Last gear of a throttle drive. Origin: shaft axis; x toward the driving pinion, y up, z along the shaft; mm, at rest.

- Pinion: 12 teeth, module 1, shift +0.3, x = 31, z 54 to 62.
- Steel hub to be held: notched flange 18 across, z 51.5 to 54.5.
- Nut on the hub: washer 11 across, z 54.5 to 60.5, put on from above after moulding, before the magnet.
- Travel: 9 degrees closing, 76 opening (anticlockwise). Closing stop: screw tip at (−10.5, −19.5), z 57.5. Opening stop: face on y = 0, x −20 to −29, up to z 61.3.
- Return spring: legs at z 45 and 57.7, either side of a 4 mm gap at x = 0, the upper on the −x side, reaching y = 24.4. The upper pushes up to 24 N, the lower 16.
- Fixed pin in that gap, to be passed: 4 mm, centre y = 18.3, up to z 58.8.
- Spring sleeve to be centred: bore 21.2, below z 59.2.
- Magnet: 15 × 2, flats 13.6 apart, at z 62.
- Above z 62 a wheel passes 9.6 from the axis.
- Torque 2.7 N m; −40 to 140 °C.
- 300,000 yearly.

Teeth, stops, spring lug and magnet seat can all be one moulding, so I mould PA6-GF30 over the hub.

A 31 mm centre distance with the 12-tooth pinion gives 50 teeth at module 1, shift −0.3. Travel of 85 degrees uses 85 / 7.2 = 11.8 of them, so I keep 14. The rim is 6 mm wide and takes 2.7 / 0.025 = 108 N.

The sector's trailing edge meets the closing screw; the edge of an arm meets the opening stop. From that arm a lug 4.05 mm wide reaches down 15.3 mm, past both spring legs. The lower leg pushes near its far end, so the arm is 4 mm thick and a tapered brace stands on the lug's free side. A small hole cores the lug's root.

A 21 mm collar centres the spring sleeve. On top, an 18 mm cup with two flats keys the magnet; it clears the wheel by 0.6 mm, and its rim is staked over after gluing.

CAD program (FreeCAD, mm):

```python
"""Sector gear. The cup's rim is hot-staked over the glued magnet."""

import FreeCAD as App
import Part
from FreeCAD import Vector
from math import acos, cos, hypot, pi, radians, sin, tan

DRAFT = 1
CLOSED, DEFAULT, OPEN = 5, 14, 90  # the throttle's angles in degrees: closed, at rest and open
SECTOR = (1, 50, -0.3)
BACKLASH, SECTOR_TEETH = 0.2, range(-11, 3)
SECTOR_Z, ARM_Z, SECTOR_TOP = 55.3, 59.3, 61.3
ARM_TOP, BRACE_L, BRACE_T = 63.3, 6.3, 2  # the sector's arm, and the brace of its spring lug
GUIDE_D, GUIDE_TOP, HUB_Z, NUT_Z = 21, 50, 51.5, 54.5
MAGNET_D, MAGNET_FLATS, MAGNET_H, MAGNET_Z, CUP_R, STAKE = 15, 13.6, 2, 62, 7.62, 0.6
CUP_TOP = MAGNET_Z + MAGNET_H + STAKE
COIL_R = 15
COIL_Z = 45
LEG_END = 24.6
DEFAULT_D = 4
STOP_X = -26.5
STOP_L = 16
Z_AXIS = Vector(0, 0, 1)


def slope(angle):
    return tan(radians(angle))


def polygon(points):
    """A flat face with the given corners."""
    return Part.Face(Part.makePolygon(points + points[:1]))


def turned(*points):
    """A solid of revolution about z through (radius, z) points."""
    return polygon([Vector(0, -r, z) for r, z in points]).revolve(Vector(), Z_AXIS, 360)


def cone(d, start, end, taper=0):
    """A boss or a hole along z, d across at its start."""
    return turned((0, start), (d / 2, start), (d / 2 - abs(end - start) * slope(taper), end), (0, end))


def prism(points, start, end, angle=0, taper=0):
    """A polygon turned about z by the angle and drawn out from start to end, narrowing by the taper."""
    inset = abs(end - start) * slope(taper)
    base = [Vector(x, y, start) for x, y in points]
    far = []
    for n, corner in enumerate(base):
        back = (base[n - 1] - corner).normalize()
        ahead = (base[(n + 1) % len(base)] - corner).normalize()
        shift = (back + ahead) * (inset / back.cross(ahead).Length)
        far.append(corner + shift + Vector(0, 0, end - start))
    sides = [[base[n - 1], base[n], far[n], far[n - 1]] for n in range(len(base))]
    solid = Part.Solid(Part.Shell([polygon(ring) for ring in [base, far] + sides]))
    return solid.rotated(Vector(), Z_AXIS, angle)


def pad(x, y, width, depth, start, end, taper=DRAFT, radius=0):
    """A drafted block along z, its corners and its free end rounded."""
    w, d = width / 2, depth / 2
    part = prism([(x - w, y - d), (x + w, y - d), (x + w, y + d), (x - w, y + d)], start, end, 0, taper)
    if radius:
        part = part.makeFillet(radius, [e for e in part.Edges if abs(e.CenterOfMass.z - start) > 0.01])
    return part


def gear(module, teeth, shift, only):
    """An involute spur gear with a tooth on +x; only: the teeth that a sector has."""
    pitch = module * teeth / 2
    base, root, tip = pitch * cos(radians(20)), pitch + module * (shift - 1.25), pitch + module * (shift + 1)
    involute = lambda r: tan(acos(base / r)) - acos(base / r)
    half = (module * (pi / 2 + 2 * shift * slope(20)) - BACKLASH / 2) / (2 * pitch) + involute(pitch)
    foot = max(base, root + 0.35 * module)
    flank = [
        Vector(r * cos(half - involute(r)), r * sin(half - involute(r)), SECTOR_Z)
        for r in (foot, (foot + tip) / 2, tip)
    ]
    other = [Vector(p.x, -p.y, p.z) for p in flank]
    centre = Vector(0, 0, SECTOR_Z)
    outline = [
        Part.LineSegment(centre, flank[0]),
        Part.Arc(*flank),
        Part.LineSegment(flank[2], other[2]),
        Part.Arc(other[2], other[1], other[0]),
        Part.LineSegment(other[0], centre),
    ]
    height = SECTOR_TOP - SECTOR_Z
    tooth = Part.Face(Part.Wire([c.toShape() for c in outline])).extrude(Vector(0, 0, height))
    shape = Part.makeCylinder(root, height, centre)
    shape = shape.multiFuse([tooth.rotated(Vector(), Z_AXIS, n * 360 / teeth) for n in only]).removeSplitter()
    corners = [
        e
        for e in shape.Edges
        if e.BoundBox.ZLength > height / 2 and hypot(e.CenterOfMass.x, e.CenterOfMass.y) < root + 0.01
    ]
    return shape.makeFillet(0.25 * module, corners)


def hub_flange():
    """The flange, whose notches drive the plastic."""
    radius, notch_x, notch_r, corner = 9, 9.3, 1.8, 0.4
    # the centre of the rounding between the rim and a notch
    reach, gap = radius - corner, notch_r + corner
    angle = acos((reach**2 + notch_x**2 - gap**2) / (2 * reach * notch_x))
    centre, notch = Vector(reach * cos(angle), reach * sin(angle), 0), Vector(notch_x, 0, 0)
    rim = centre * (radius / reach)
    bite = notch + (centre - notch) * (notch_r / gap)
    middle = centre + (rim + bite - centre * 2).normalize() * corner
    low_rim, low_middle, low_bite = [Vector(p.x, -p.y, 0) for p in (rim, middle, bite)]
    following = Vector(radius * cos(pi / 3 - angle), radius * sin(pi / 3 - angle), 0)
    arcs = [
        Part.Arc(low_rim, low_middle, low_bite),
        Part.Arc(low_bite, Vector(notch_x - notch_r, 0, 0), bite),
        Part.Arc(bite, middle, rim),
        Part.Arc(rim, Vector(radius * cos(pi / 6), radius * sin(pi / 6), 0), following),
    ]
    edges = [arc.toShape().rotated(Vector(), Z_AXIS, 60 * n) for n in range(6) for arc in arcs]
    flange = Part.Face(Part.Wire(edges)).extrude(Vector(0, 0, NUT_Z - HUB_Z))
    return flange.translated(Vector(0, 0, HUB_Z))


def make_arm(start, end, taper=0):
    """The sector's arm; its leading edge meets the open stop."""
    return prism([(0, 0), (-30, 0), (-30, 14), (0, 8)], start, end, DEFAULT - OPEN, taper).common(
        cone(2 * (LEG_END + 0.5), start, end, taper)
    )


def open_sector():
    """The sector gear with its magnet's cup still open; in the brief's axes, at rest."""
    root = SECTOR[0] * (SECTOR[1] / 2 + SECTOR[2] - 1.25)
    tip = STOP_X + STOP_L
    # its trailing edge meets the stop screw
    outline = [(0, 0), (tip, 0), (tip, -30), (30, -30), (30, 30 * slope(19.5 + CLOSED - DEFAULT))]
    fan = gear(*SECTOR, SECTOR_TEETH).common(prism(outline, SECTOR_Z, SECTOR_TOP, DEFAULT - CLOSED))
    rim_and_web = (
        fan.cut(Part.makeCylinder(root - 2.6, ARM_Z - SECTOR_Z, Vector(0, 0, ARM_Z), Vector(0, 0, -1)))
        .fuse(cone(2 * (COIL_R + 1), ARM_Z, SECTOR_TOP))
        .fuse(make_arm(ARM_Z, SECTOR_TOP))
    )
    # on the lug's side that the upper leg leaves free
    brace = pad(BRACE_L / 2, LEG_END - 2, BRACE_L, BRACE_T, ARM_Z, COIL_Z, 0.5).common(
        polygon([Vector(0, 0, ARM_Z), Vector(BRACE_L, 0, ARM_Z), Vector(0, 0, COIL_Z)]).extrude(
            Vector(0, LEG_END, 0)
        )
    )
    # the cup's pocket, a disc with two flats
    pocket = cone(2 * CUP_R, CUP_TOP, MAGNET_Z, 0.8).common(
        pad(0, 0, 2 * CUP_R + 1, MAGNET_FLATS + 0.08, CUP_TOP, MAGNET_Z, 0.8)
    )
    return (
        rim_and_web
        .fuse(make_arm(SECTOR_TOP, ARM_TOP, DRAFT))
        .fuse(brace)  # they bear the lower leg's push on the lug's far end
        .fuse(pad(0, LEG_END - 2, DEFAULT_D + 0.05, 3.8, ARM_Z, COIL_Z - 1, 0.5, 0.8))  # lug between the spring's legs
        .cut(cone(2, ARM_TOP, ARM_Z, DRAFT).translated(Vector(0, LEG_END - 2, 0)))  # cores its root
        .fuse(cone(GUIDE_D, ARM_Z, GUIDE_TOP + 0.6, DRAFT))
        .fuse(cone(MAGNET_D + 3, SECTOR_TOP, CUP_TOP, DRAFT))
        .cut(turned((0, GUIDE_TOP), (7.1, GUIDE_TOP), (7, HUB_Z), (6.5, NUT_Z), (6.6, MAGNET_Z), (0, MAGNET_Z)))
        .cut(pocket)
        .cut(hub_flange())
    )


result = open_sector().fuse(
    turned(
        (CUP_R - 0.7, CUP_TOP - STAKE),
        (CUP_R + 0.5, CUP_TOP - STAKE),
        (CUP_R + 0.5, CUP_TOP),
        (CUP_R - 0.7, CUP_TOP),
    )
).removeSplitter()
Part.show(result)
```
